A right-angle gearbox drives a robot's lift through this pinion, at up to 288 rpm and 4.3 N m. The gearbox's shaft is 14 mm in diameter with a 5 × 5 mm key; from its shoulder, the datum, it rises 34 mm and has an M5 thread in its end for a screw with a 20 mm washer. The mating gear has 96 teeth of module 2 and 20°, on an axis 120 mm away, and its teeth stand from 26 to 38 mm above the shoulder. Up to 6 mm above the shoulder the shaft stands in a 50 mm hole in a steel plate. The drive is indoors, greased, and reverses with every lift. One goes into each of 300 robots a year.

With module 2 and 120 mm between axes, the two gears must have 120 teeth together, which leaves 24 here. Their tips measure 52 mm, too wide for the 50 mm hole, so the toothed part can't start at the shoulder. A plain hub of 26 mm diameter carries it up instead, and gives the hob room to run out.

The teeth extend from 25 to 39 mm, 1 mm past the gear at each side, so small errors in height don't shorten the contact. At 4.3 N m they see 4.3 / 0.024 = 179 N, which is light for 42CrMo4.

The pinion ends 5 mm beyond the shaft, so the washer presses on the pinion and clamps it against the shoulder. A broached keyway runs the full length, and 3.7 mm of hub remains outside it. The bore has a small chamfer at its foot to clear the corner at the shaft's shoulder.

The part in build123d (millimetres):

```python
"""Lift pinion."""

import math
from build123d import *

SIDES = (-1, 1)  # the two flanks of a tooth
MODULE = 2
BACKLASH = 0.15
LIFT_TEETH = (96, 24)
SHAFT_D = 14
KEY_W = 5
PINION_HUB = 26
LIFT_PINION_L = (25, 39)
ON_FLOOR = (Align.CENTER, Align.CENTER, Align.MIN)
HANGING = (Align.CENTER, Align.CENTER, Align.MAX)


def drill(points, d, depth=None, plane=Plane.XY):
    """Plain holes, and tapped ones at their major diameter, from the plane downward; right through if no depth is given."""
    with Locations(*[plane.location * Pos(*p) for p in points]):
        if depth:
            Cylinder(d / 2, depth, align=HANGING, mode=Mode.SUBTRACT)
        else:
            Hole(d / 2)


def toothed(teeth):
    """Involute spur gear of 20 degrees, a tooth on +x."""
    pressure, pitch = math.radians(20), MODULE * teeth / 2
    base, root, tip = pitch * math.cos(pressure), pitch - 1.25 * MODULE, pitch + MODULE

    def half_tooth(r):
        a = math.acos(min(base / r, 1))
        return (math.pi * MODULE / 2 - BACKLASH) / (2 * pitch) + math.tan(pressure) - pressure - math.tan(a) + a

    def polar(r, a):
        return (r * math.cos(a), r * math.sin(a))

    low, step = max(base, root), 2 * math.pi / teeth
    radii = [low + (tip - low) * k for k in (0, 0.4, 1)]
    edges = []
    for a in [k * step for k in range(teeth)]:
        for way in SIDES:
            edges.append(Edge.make_three_point_arc(*[polar(r, a + way * half_tooth(r)) for r in radii]))
            if low > root:
                edges.append(Edge.make_line(*[polar(r, a + way * half_tooth(low)) for r in (root, low)]))
        edges.append(Edge.make_line(*[polar(tip, a + way * half_tooth(tip)) for way in SIDES]))
        edges.append(Edge.make_line(polar(root, a + half_tooth(low)), polar(root, a + step - half_tooth(low))))
    with BuildSketch() as outline:
        add(Face(Wire(edges)))
    return outline.sketch


KEYWAY = SHAFT_D / 2 + 2.3  # DIN 6885, 5 x 5
teeth = LIFT_TEETH[1]
span = LIFT_PINION_L

with BuildPart() as gear:
    Cylinder(PINION_HUB / 2, span[0], align=ON_FLOOR)
    with BuildSketch(Plane.XY.offset(span[0])):
        add(toothed(teeth))
    extrude(amount=span[1] - span[0])
    drill([(0, 0)], SHAFT_D)
    Cone(SHAFT_D / 2 + 0.5, SHAFT_D / 2, 0.5, align=ON_FLOOR, mode=Mode.SUBTRACT)
    Box(KEYWAY, KEY_W, span[1], align=(Align.MIN, Align.CENTER, Align.MIN), mode=Mode.SUBTRACT)

result = gear.part
```
